We need the right-hand shell of a toy drill's head, which a toddler pushes down. Datum: the pivot, in the middle plane between the shells.

The head nods 6 degrees, front downward, on a column 19.2 mm wide, whose top lies 12 mm below, from 11.5 mm in front to 15 behind. A 13.4 mm sleeve on it surrounds the 9 mm pivot shaft and reaches 12.3 mm to the right. The shaft's 24 mm flange turns 14.65 mm out. A 6.4 mm spring, 15.5 mm in front, pushes up with 4.6 to 5.7 N at 4 mm above.

The 13 mm bit hangs 33 mm in front and turns freely. Its 17 mm collar lies 32.2 to 34.2 mm below. The left shell's 2.9 mm screws sit 35 and 28 mm in front, 4 and 16 below.

A child may pull with 90 N. Build rate: 100,000 a year.

Two shells that meet in the middle plane let the spring, bit and column be laid in and closed over. This one is ABS, moulded with a straight pull toward the seam, with walls of about 2 mm.

A 32 mm barrel surrounds the pivot, and its end wall carries the shaft in a 9.4 mm bore. Pulled up at the bit, the shells tip on the barrel's edge, which meets the column's top only out to 10.6 mm behind the pivot. The pivot then takes 90 x 43.6 / 10.6 = 370 N: 10 MPa in this bore, which takes half.

The cut-out for the column also makes the stops. Behind the pivot its edge rests flat on the column's top, held there by the spring. The front edge leans 6 degrees, so it meets the column flat at the end of the stroke.

A rib above the bit's collar and the floor below it leave about 2.7 mm for the 2 mm collar, so the bit spins but stays in. Both screw bosses stand 1.5 mm past the seam and locate the left shell.

The model, in FreeCAD:

```python
"""Drill right. The origin is the pivot, in the seam's plane; Y is up, -X the front, and Z points right, away from the seam."""

import math

import FreeCAD as App
import Part
from FreeCAD import Vector

WALL = 2.0
THIN = 1.6
LEAST = 0.55  # degrees: ribs and bores
PLAY = 0.4  # on the diameter of a journal
LARGE = (2.9, 2.35, 5.8, 3.2, 6.4)
STEM_D = 9
DRILL_KEY = (90.5, 20)
DRILL_PIVOT = (53, 168)
DRILL_SWING = 6
BARREL_D, BARREL_HALF, COLUMN_HALF, COLUMN_TOP = 32, 14.5, 9.6, -12
BIT_AT = DRILL_KEY[1] - DRILL_PIVOT[0]
BIT_D = 13
CHUCK_END = -36.5
DRILL_SCREWS = [(-35, -4), (-28, -16)]
DRILL_SPRING_AT, DRILL_SPRING_L = -15.5, 16


def polar(r, angle, at=(0, 0)):
    return at[0] + r * math.cos(math.radians(angle)), at[1] + r * math.sin(math.radians(angle))


def turned(point, angle):
    return polar(math.hypot(*point), math.degrees(math.atan2(point[1], point[0])) + angle)


def discs(d, z0, z1, angle=LEAST, spots=((0, 0),)):
    """Round bodies of diameter d at z0, narrowing by the draft angle toward z1."""
    height = abs(z1 - z0)
    far = d / 2 - height * math.tan(math.radians(angle))
    way = Vector(0, 0, math.copysign(1, z1 - z0))
    return [Part.makeCone(d / 2, far, height, Vector(x, y, z0), way) for x, y in spots]


def belt(circles, grow=0):
    """The outline that runs anticlockwise round circles (x, y, r); a negative r is a hollow bend."""
    circles = [(x, y, r + grow if r else 0) for x, y, r in circles]
    runs = []
    for (x, y, r), (u, v, s) in zip(circles, circles[1:] + circles[:1]):
        normal = math.degrees(math.atan2(v - y, u - x) - math.acos((r - s) / math.hypot(u - x, v - y)))
        runs.append((polar(r, normal, (x, y)), polar(s, normal, (u, v)), normal))
    edges = []
    for (x, y, r), before, after in zip(circles, runs[-1:] + runs, runs):
        if r:
            sweep_angle = (after[2] - before[2]) % math.copysign(360, r)
            middle = polar(r, before[2] + sweep_angle / 2, (x, y))
            edges.append(Part.Arc(Vector(*before[1], 0), Vector(*middle, 0), Vector(*after[0], 0)).toShape())
        edges.append(Part.LineSegment(Vector(*after[0], 0), Vector(*after[1], 0)).toShape())
    return Part.Wire(edges)


def outline(corners, grow=0):
    """A polygon through corners (x, y) or (x, y, radius), grown all round."""
    points = [Vector(c[0], c[1], 0) for c in corners]
    if sum(a.cross(b).z for a, b in zip(points, points[1:] + points[:1])) < 0:
        return outline(corners[::-1], grow)
    circles = []
    for corner, before, at, after in zip(corners, points[-1:] + points, points, points[1:] + points[:1]):
        a, b = (at - before).normalize(), (after - at).normalize()
        way = math.copysign(1, a.cross(b).z)
        r = way * max(corner[2] + way * grow, 0) if corner[2:] else 0
        centre = at + Vector(-a.y - b.y, a.x + b.x, 0) * ((r - grow) / (1 + a.dot(b)))
        circles.append((centre.x, centre.y, r))
    return belt(circles)


def rounded_top(body, z, edge):
    return body.makeFillet(edge, [e for e in body.Edges if e.CenterOfMass.z > z - 0.001])


def drafted(profile, z0, z1, angle=LEAST, edge=0, grow=0):
    """The profile at z0, raised to z1 and narrowing by the draft angle; edge rounds the far end."""
    inset = (z1 - z0) * math.tan(math.radians(angle))
    near = profile(grow).translated(Vector(0, 0, z0))
    far = profile(grow - inset).translated(Vector(0, 0, z1))
    body = Part.makeLoft([near, far], True, True)
    return rounded_top(body, z1, edge) if edge else body


def rib(x0, x1, y0, y1, tip, root):
    """A rib that has the given size at its tip, and thickens toward its root."""
    corners = [(x0, y0), (x1, y0), (x1, y1), (x0, y1)]
    return drafted(lambda grow: outline(corners, grow), tip, root, -LEAST)


def lathe(corners, grow=0):
    """A profile (radius, height, corner radius) revolved about the axis of the bit."""
    if grow:
        corners = [(-5, c[1]) if c[0] == 0 else c for c in corners]
    half = Part.Face(outline(corners, grow))
    if grow:
        half = half.common(Part.makePlane(200, 600, Vector(0, -300, 0))).Faces[0]
    return half.revolve(Vector(0, 0, 0), Vector(0, 1, 0), 360).translated(Vector(BIT_AT, 0, 0))


def fused(bodies):
    whole = bodies[0]
    for body in bodies[1:]:
        whole = whole.fuse(body).removeSplitter()
    return whole


COLUMN = [(-11.5, -58), (23, -58), (15, COLUMN_TOP), (-11.5, COLUMN_TOP)]


def make_drill_right():
    beam = lambda grow: outline([(2, 15.8, 5.5), (-42, 5, 9), (-44, -24, 6), (-24, -26.5, 6), (2, -12, 5.5)], grow)
    motor = [(0, CHUCK_END - 0.5), (11.2, CHUCK_END, 2.5), (11.4, -29), (12.5, -28.6, 0.8), (13.5, -13, 20), (12, -1, 7), (0, 3)]
    nose = lambda grow: outline([(-40, 2), (-49.5, -2, 7), (-48, -17, 3), (-49, -25, 1.5), (-40, -25)], grow)
    trigger = lambda grow: outline([(-34, 4), (-42, 16.5, 2), (-49, 13, 2), (-43, 0)], grow)
    front = [turned(p, -DRILL_SWING) for p in ((COLUMN[0][0], -30), (COLUMN[0][0], -5))]
    panel = lambda grow: belt([(-31, -11, 10), (-6, -2, 11)], grow)
    step = lambda grow: outline([(-42, 1.8), (-50.1, -1.5, 6), (-49.6, -10.5, 1.5), (-42, -10.5)], grow)

    half = fused([
        lathe(motor).common(Part.makeBox(60, 80, 20, Vector(-60, -60, 0))),
        drafted(beam, 0, 12.6, 2, 5),
        rounded_top(discs(BARREL_D, 0, BARREL_HALF, 2)[0], BARREL_HALF, 2.5),
        drafted(panel, 11.5, 14.1, 20),  # the side panel
        drafted(nose, 0, 6.5, 2, 1.2),
        drafted(step, 0, 6.9, 2, 1.2),  # the step in the nose
        drafted(trigger, 0, 5, 2, 1.2),
    ])

    # the room, less all that stands in it
    room = fused([
        lathe(motor, -WALL),
        drafted(beam, 0, 10.8, 2, 3, -WALL),
        discs(BARREL_D - 2 * WALL, 0, BARREL_HALF - WALL, 2)[0],
        drafted(nose, 0, 4.8, 2, 0, -THIN),
        drafted(trigger, 0, 3.3, 2, 0, -THIN),
    ])
    seat = COLUMN_TOP + DRILL_SPRING_L + 0.03
    standing = [
        rib(BIT_AT - 13, BIT_AT + 13, CHUCK_END + 4.6, CHUCK_END + 6, 0, 14),
        rib(BIT_AT - 13, BIT_AT + 11, -24.4, -23, 0, 14),
        rib(DRILL_SPRING_AT - 4.5, DRILL_SPRING_AT + 4.5, seat, seat + 1.5, 0, 14),
    ]
    standing += discs(LARGE[2], 0, 14, -LEAST, DRILL_SCREWS)
    for body in standing:
        room = room.cut(body)
    half = half.cut(room)

    column = [*front, (0, COLUMN_TOP + 2), (5, COLUMN_TOP), (25, COLUMN_TOP), (25, -30)]
    half = half.cut(drafted(lambda grow: outline(column, grow), 0, COLUMN_HALF + 0.35))
    half = half.cut(Part.makeCylinder((BIT_D + PLAY) / 2, -22 - (CHUCK_END - 1), Vector(BIT_AT, CHUCK_END - 1, 0), Vector(0, 1, 0)))

    for boss in discs(LARGE[2], 0, -1.5, LEAST, DRILL_SCREWS):
        half = half.fuse(boss).removeSplitter()
    for pilot in discs(LARGE[1], -1.5, 9.5, LEAST, DRILL_SCREWS):
        half = half.cut(pilot)
    half = half.cut(discs(STEM_D + PLAY, BARREL_HALF, 0)[0])
    return half.removeSplitter()


result = make_drill_right()
Part.show(result)
```
